When a paper feeder's tyre drags the top sheet off the stack, this pad must hold back the sheet below; it wears, so it is replaced now and then, and new machines alone need 1,500 a year. It sits on the flat top of a sprung aluminium block 20 mm wide: measured from the block's front upper edge, the tyre, 44 mm in diameter and 16 mm wide, has its axis 24.5 mm above and practically in line, and the block presses the pad against it with 3 N, rising to about 4 N as paper feeds. Sheets arrive over a wall whose face is 2 mm in front of the block, and the pad works in a window 20.8 mm wide that reaches 24 mm back from that face.

The pad needs more grip on paper than two sheets have on each other, but less than the tyre has. Nitrile rubber is a fair choice, to be proved with real paper. It is compression moulded in one constant section, 20 mm wide, and bonded to the block.

The tyre's lowest point is 2.5 mm above the block. I let the pad touch it slightly further back, on a face that rises at 6° and is tangent to the tyre there, so that the sheet is pressed on a flat and not on an edge. For this the face starts 2 mm in front of the contact: if it began only there, the sheet would be pressed on a blunt edge, of 10°, where the steeper surface in front ends. The rubber is 2.6 mm thick at the contact.

In front of the face the surface rises by 1.0 mm over 2.2 mm, at 25°. This lead-in fans the sheets' front edges before they reach the tyre.

A lead-in of 16° would need a front upper edge 3.3 mm above the lip's lower edge, and that would stop the top sheet of a full stack. Such a stack, 50 mm high, slopes down to the wall at 21.5°, and its top sheet crosses the wall's face at 26 − 22/cos 21.5° + 1.9 × tan 21.5° = 3.1 mm. So the edge stays at 2.9 mm. That sheet meets the lead-in at 46°, and if it is stiff it slides up only while the pad's friction on paper is below about 0.96, so the proof with real paper must include a full stack.

A lip 2 mm thick hangs 1.5 mm down over the block's front end. It fills the space up to the wall's face, so paper never meets the bond line, and it locates a new pad when it is glued on.

CAD program (OpenSCAD, mm):

```openscad
// Separator pad. Its section, drawn flat: a lip over the block's end, a lead-in of 25 degrees, then the face that presses on the tyre with 4 N as it feeds.
// The origin is the lip's lower front edge, at the wall's face; the block's front upper edge lies at (2, 1.5).

$fn = 96;

function polar(p, r, angle) = p + r * [cos(angle), sin(angle)];

FEED = [-20.6, 277];
TYRE_D = 44;
WALL_X = -22.5;
PAD = [20, 20];
PAD_SLOPE = 6;
PAD_Z = 251;
SEPARATOR = [7, 249];
PAD_LIP = 2;
BLOCK_FACES = [-4.5, 3.5];

touch = polar([FEED[0] - WALL_X, FEED[1] - PAD_Z], TYRE_D / 2, PAD_SLOPE - 90);
start = polar(touch, -2, PAD_SLOPE);  // the face starts 2 in front of the contact, so that the tyre presses on a flat
seat = SEPARATOR[1] + BLOCK_FACES[1] - PAD_Z;
underside = [[0, 0], [PAD_LIP, 0], [PAD_LIP, seat], [PAD[0], seat]];

linear_extrude(height = PAD[1])
    polygon(concat(underside, [
        [PAD[0], touch[1] + (PAD[0] - touch[0]) * tan(PAD_SLOPE)],
        start,
        [0, 2.9]  // 2.9: a full stack's top sheet arrives at 3.1
    ]));
```
